- Guides the rear of a sliding rod and gives its return spring a seat.
- Datum: the rear face of the tube around it. The tube's end wall is 2.4 mm thick with a 10 H7 hole; ahead of the wall the tube is 11.4 mm inside.
- The rod is 7.92 mm in diameter, strokes 20 mm and needs 0.05 to 0.15 mm of play.
- The spring is 10.9 mm outside and 9.4 mm inside. It pushes rearwards with 3.6 to 9.2 N at all times.
- A hexagon strikes the datum face each stroke, so nothing may stand out beyond it.
- Side load from the rod: 15 N. It is greased once, at assembly.
- It should lift out by hand when the tube is opened for service. 1,500 a year.

The spring never lets go, so this bush needs no press fit. Its 9.97 mm spigot drops into the 10 mm hole and lifts out again, and the bore is simply turned to the rod's guide size, 8 mm.

A flange, 11.2 mm in diameter and 0.8 mm thick, rests on the end wall. It overlaps the hole by 0.6 mm all round, carries the full ring of the spring, and clears the tube by 0.1 mm a side. The whole bush is 3 mm long. The spigot thus ends 0.2 mm inside the datum face, safe from the hexagon.

Acetal suits a greased slide at this load: 15 / (8 × 2.7 mm) = 0.7 MPa. The bore's edge at the flange is chamfered by 0.3 mm, since the rod enters from that side. It is turned from bar, which keeps bore and spigot true to each other.

CAD program (CadQuery, mm):

```python
"""Rear bush: origin in the spigot's end, 0.2 mm ahead of the tube's rear face; z points forward, to the flange."""

import cadquery as cq

EDGE = 0.3
FLANGE_T = 0.8
REAR_FLANGE_D = 11.2
REAR_SEAT_D, BUSH_PLAY, REAR_BUSH_L = 10, 0.03, 3
ROD_GUIDE = 8

d = REAR_SEAT_D - BUSH_PLAY
bore = ROD_GUIDE
length = REAR_BUSH_L
flange_d = REAR_FLANGE_D

bush = (
    cq.Workplane("XY")
    .circle(d / 2)
    .extrude(length - FLANGE_T)
    .faces("<Z")
    .edges()
    .chamfer(EDGE)
    .faces(">Z")
    .workplane()
    .circle(flange_d / 2)
    .extrude(FLANGE_T)
    .faces(">Z")
    .workplane()
    .hole(bore)
    .faces(">Z")
    .edges(cq.selectors.RadiusNthSelector(0))
    .chamfer(EDGE)
)

result = bush
```
